Design the buoyant body for a tank gauge's swinging arm, 20,000 a year, to live in diesel or petrol (down to 740 kg/m³) at up to 0.68 bar and -30 to 60 °C. It slides onto a 3 mm rod and is held between a 7 mm washer, which can be fixed anywhere along the rod, and a cap whose 7 mm head stands 350 mm from the pivot and whose 4.2 mm shank runs 6.5 mm back into the body. Rod, cap and washer weigh 1,470 g mm about the pivot; fully under, the body must lift the whole arm with at least 1.5 times the moment needed, and it has to pass a 31 mm opening.

A hollow float fails at its first leak, so I use hard closed-cell nitrile foam of 0.17 g/cm³, cured in a mould. At 27 mm across it has 2 mm all round in the opening, and the length is then what sets the lift.

At 33 mm long it weighs 3.1 g and its centre is 333.5 mm from the pivot. It displaces about 18.6 cm³ with what it encloses, which in petrol gives 13.8 x 333.5 = 4,600 g mm. The arm needs 1,470 + 3.1 x 333.5 = 2,500 g mm, so the ratio is 1.8.

The mould parts at the waist, and the body narrows by half a degree towards both ends. The 3.1 mm bore slides over the rod. It widens to 4.3 mm for 7.5 mm, 1 mm deeper than the cap's shank, so that the foam seats on the cap's head. Edges are rounded by 0.8 mm.

CAD program (CadQuery, mm):

```python
"""Float. z = 0 is the end at the washer, 317 mm from the pivot, and z runs out along the rod to the cap's head."""

import math

import cadquery as cq

DRAFT = 1
CAP_SHANK = 4.2
CAP_L = 6.5
FLOAT_D, FLOAT_L, FLOAT_EDGE, FLOAT_BORE = 27, 33, 0.8, 3.1

# narrows both ways from the parting
end_r = FLOAT_D / 2 - FLOAT_L / 2 * math.tan(math.radians(DRAFT / 2))

body = (
    cq.Workplane("XZ")
    .polyline([
        (0, 0),
        (end_r, 0),
        (FLOAT_D / 2, FLOAT_L / 2),
        (end_r, FLOAT_L),
        (0, FLOAT_L),
    ])
    .close()
    .revolve(360, (0, 0, 0), (0, 1, 0))
    .faces("<Z or >Z")
    .edges()
    .fillet(FLOAT_EDGE)
)

result = (
    body.faces(">Z")
    .workplane(origin=(0, 0, FLOAT_L))
    .cboreHole(FLOAT_BORE, CAP_SHANK + 0.1, CAP_L + 1)
)
```
